Three of these grip the shank in a keyless drill chuck, so 30,000 are needed a year. Each is pushed forward along a cone that wedges it inward. Shanks run from 3 to 16 mm and may be oily; the gripping line must stay parallel to the axis.

Positions are from the axis, and forward from the floor of the slot that pushes the heel:

- Pusher: T-slot with a 3.6 mm throat. The undercut is 2 mm high with 6 mm of flat width, and the lip above it ends at 4 mm. The pusher's rim is at 12.8 mm radius.
- Cone: 20° a side. Continued to the slot's floor, its radius is 24.35 mm fully open and 17.25 mm fully closed. The cone's mouth is then 35.3 and 15.8 mm ahead.
- Room behind the cone: 22.6 mm radius.
- Guide: 5.23 mm slot under an 8.4 mm step. The step lies 2.45 mm inside the cone, measured radially, and lifts the jaw on opening.
- Worst load: 5.9 kN at the heel, 12.3 kN on the shank.

The gripping edge meets hard shanks, and the back slides under load. Bearing steel 100Cr6, hardened through to about 60 HRC, suits both. The jaw is milled from flat bar on two sides, then ground on web, back, heel and edge.

From edge to cone, continued to the heel, it measures 16 mm. That puts the edge at 8.4 mm radius when open and 1.3 mm when closed, which covers 3 to 16 mm. The heel is cut off at 13.5 mm height to stay inside the 22.6 mm room.

The 25.8 mm length keeps nearly 10 mm of the back in the cone on a 3 mm shank. The back is rounded to 11 mm, tighter than the cone anywhere, so it bears along its middle and not on its edges. A 0.4 mm land grips the shank.

An 8 mm flange rides the guide's step. At the heel, a 5.2 mm hook on a 3.2 mm neck lets the pusher draw the jaw back.

The model, in OpenSCAD:

```openscad
// Jaw: x outward from the gripping edge, not from the chuck's axis; z forward from the heel.

$fn = 96;

CONE_ANGLE = 20;  // a side
SLOPE = tan(CONE_ANGLE);
JAW_L = 25.8;
HEEL_H = 13.5;
TIP_H = 6.6;  // at the tip: to the back
WEB_H = 4.4;  // at the tip: to the underside of the flange
WEB_W = 5.2;
JAW_W = 8;
BACK_R = 11;
LAND = 0.4;
FLANK_ANGLE = 120;
NOTCH_W = 1;  // grinding relief under the flange
NOTCH = 0.4;
HOOK_W = 3.2;  // neck that runs in the pusher's T-slot
HOOK_Z = 1.8;
HOOK_L = 2.6;
eps = 0.01;

// Height over the gripping edge of a line that runs with the jaw's back.
function jaw_x(tip_height, z) = tip_height + (JAW_L - z) * SLOPE;

flank = (WEB_W - LAND) / 2 / tan(FLANK_ANGLE / 2);
neck = HOOK_Z + HOOK_L;
notch_h = WEB_H - NOTCH_W / cos(CONE_ANGLE);

// web and gripping edge
module web() {
    linear_extrude(JAW_L)
        polygon([
            [0, -LAND / 2], [flank, -WEB_W / 2], [HEEL_H, -WEB_W / 2],
            [HEEL_H, WEB_W / 2], [flank, WEB_W / 2], [0, LAND / 2]
        ]);
}

// runs a little into the hook's cut, which trims it at the neck
module flange() {
    rotate([90, 0, 0])
        linear_extrude(JAW_W, center = true)
            polygon([
                [WEB_H, JAW_L], [jaw_x(WEB_H, neck - eps), neck - eps],
                [HEEL_H, neck - eps], [HEEL_H, JAW_L]
            ]);
}

// The jaw's rounded back, which runs parallel to the cone.
module back() {
    translate([TIP_H - BACK_R / cos(CONE_ANGLE), 0, JAW_L])
        rotate([0, -CONE_ANGLE, 0])
            cylinder(r = BACK_R, h = 4 * JAW_L, center = true);
}

module notch() {
    low = neck - eps;
    high = JAW_L + eps;
    translate([0, WEB_W / 2 + eps, 0])
        rotate([90, 0, 0])
            linear_extrude(NOTCH + eps)
                polygon([
                    [jaw_x(notch_h, high), high], [jaw_x(notch_h, low), low],
                    [jaw_x(WEB_H + eps, low), low], [jaw_x(WEB_H + eps, high), high]
                ]);
}

module hook() {
    translate([-eps, HOOK_W / 2, HOOK_Z])
        cube([HEEL_H + 2 * eps, JAW_W, HOOK_L]);
}

module jaw() {
    difference() {
        intersection() {
            union() {
                difference() {
                    web();
                    for (side = [0, 1]) mirror([0, side, 0]) notch();
                }
                flange();
            }
            back();
        }
        for (side = [0, 1]) mirror([0, side, 0]) hook();
    }
}

jaw();
```
